- Top sheet of a machine's welded hood. It keeps dust out and carries a small control box.
- Datum: x from the middle, y back from the front face.
- Walls below: 1,730 x 1,000 mm outside, with outer corner radius 3. The side walls have flanges 30 mm wide under this part; front and rear offer only their edges.
- A rail 50 mm wide runs front to back at x 0, touching from below.
- Control box: taken as 6 kg, on rubber feet at x 590 and 790, y 38 and 308.
- Its cables, a bundle up to 30 mm thick, go down at x 700, y 420 and must not chafe.
- The top and its edges are in view. 40 a year.

With flanges on the side walls and a rail down the middle, the roof needs no folds of its own. It is a flat DC01 sheet, 1.5 mm thick, that spans 810 mm from rail to flange. The box stands close to the front wall, away from the middle of that span.

The sheet lies on top of the walls and ends flush with their outside. The seams with the walls are then at the outer edge, where they can be welded and ground from outside. Corners of R3 match the folded corners below.

The only opening is a 40 mm hole at x 700, y 420. It takes a rubber grommet with a 32 mm bore, which protects the cables from the cut edge. The sheet is laser-cut and coated together with the hood after welding.

The model, in FreeCAD:

```python
"""Roof. The origin is the middle of its top face, 500 behind the front face."""

import FreeCAD as App
import Part
from FreeCAD import Vector

WIDTH, DEPTH = 1730, 1000
SKIN = 1.5
ROOF = 1560
ROOF_HOLE = Vector(700, 420, ROOF)

roof = Part.makeBox(WIDTH, DEPTH, SKIN, Vector(-WIDTH / 2, -DEPTH / 2, -SKIN))
corners = [e for e in roof.Edges if e.BoundBox.ZLength > SKIN / 2]
roof = roof.makeFillet(2 * SKIN, corners)

hole = Part.makeCylinder(40 / 2, SKIN, ROOF_HOLE - Vector(0, DEPTH / 2, ROOF), Vector(0, 0, -1))
roof = roof.cut(hole)

result = roof
Part.show(result)
```
